Each of a glazing robot's four vacuum cups slides along an upright bar on a part like this, to suit the pane, and is then locked. The bar is 35 mm square with 6 mm corners. Measured along it from the frame's centre, locking holes lie at 215, 275, 335 and 395 mm; a gusset ends at 119.5 mm and the head of a stop screw begins at 490.5. A 10 mm plunger pin enters from the rear at mid-length, and the cup's socket is welded to one side. The cup's face is 363 mm ahead of the bar's axis. It carries 858 N of an upright pane, or twice that if half the cups lose vacuum. The frame turns all the way round in steps of 30°, so the bar can also lie level. Yearly need 480, for wet and dusty sites.

What counts is how little the cup droops. Square tube around the bar gives four guiding faces at once, so I use 45 × 45 mm with 4 mm walls. Its inside is 37 mm, which leaves room for sliding pads around the 35 mm bar, and its small inner corners stay clear of the bar's.

Any play lets the sleeve tilt, so it should be long. The first and last locking holes allow 191 mm between gusset and stop; I take 190. With the bar upright and the pads' 0.3 mm of play, the cup then sags by 0.3 × 363 / 190 = 0.6 mm. If half the cups lose vacuum, 1,717 N × 0.363 m = 623 N m presses on the sleeve's ends with about 3.3 kN.

With the bar level, the same load twists the sleeve around it, and length is no help. The bar's flats are only 35 − 2 × 6 = 23 mm wide, so the 1 mm of play in a bare tube with 4.5 mm walls would let the cup droop by about 363 / 23 = 16 mm, unless the locking pin caught it first and took a twist that it isn't meant for. That is why the walls are 4 mm, and why each inner face gets a PTFE-faced pad, 32 mm square and 0.85 mm thick, bonded in at either end after plating. That leaves 37 − 2 × 0.85 − 35 = 0.3 mm of play and 0.3 × 363 / 23 = 4.7 mm of droop. The worst load comes here too: with half the cups lost, the 623 N m presses on each of the four faces with 623 / (2 × 0.023) = 13.5 kN, or 6.8 kN a pad. At the 140 N/mm² that bronze and PTFE lined steel strip bears, that takes 6,800 / (32 × 140) = 1.5 mm of the pad's width, so the bar's edge beds in only slightly.

Besides the pads, sawing the tube and drilling one 10.5 mm hole through the rear wall is all it needs. S355 takes the welds, and zinc plating under the pads takes less of their 0.3 mm of play than paint would.

The part in build123d (millimetres):

```python
"""Holder sleeve. The origin is on the bar's axis at the sleeve's mid-length; z runs along the bar, and y points ahead to the pane."""

from build123d import *

INDEX_HOLE = 10.5
SLEEVE_SIZE = 45
SLEEVE_WALL = 4  # leaves room for PTFE-faced pads, 0.85 thick, bonded in at either end after plating
HOLDER = 190
RIGHT = (1, 0, 0)
AHEAD = (0, 1, 0)
BACK = (0, -1, 0)


def box_section(wide, high, wall, corner=None):
    corner = corner or 1.5 * wall
    with BuildSketch() as sketch:
        RectangleRounded(wide, high, corner)
        if corner > wall:
            RectangleRounded(wide - 2 * wall, high - 2 * wall, corner - wall, mode=Mode.SUBTRACT)
        else:
            Rectangle(wide - 2 * wall, high - 2 * wall, mode=Mode.SUBTRACT)
    return sketch.sketch


def on(point, up, across=None):
    """A place whose z points along up."""
    return Location(Plane(point, x_dir=across or (AHEAD if abs(up[0]) == 1 else RIGHT), z_dir=up))


def across(y):
    """A place at this y whose z points to the rear."""
    return on((0, y, 0), BACK)


with BuildPart() as sleeve:
    extrude(box_section(SLEEVE_SIZE, SLEEVE_SIZE, SLEEVE_WALL), amount=HOLDER / 2, both=True)
    with Locations(across(-SLEEVE_SIZE / 2)):
        Hole(INDEX_HOLE / 2, SLEEVE_WALL)

result = sleeve.part
```
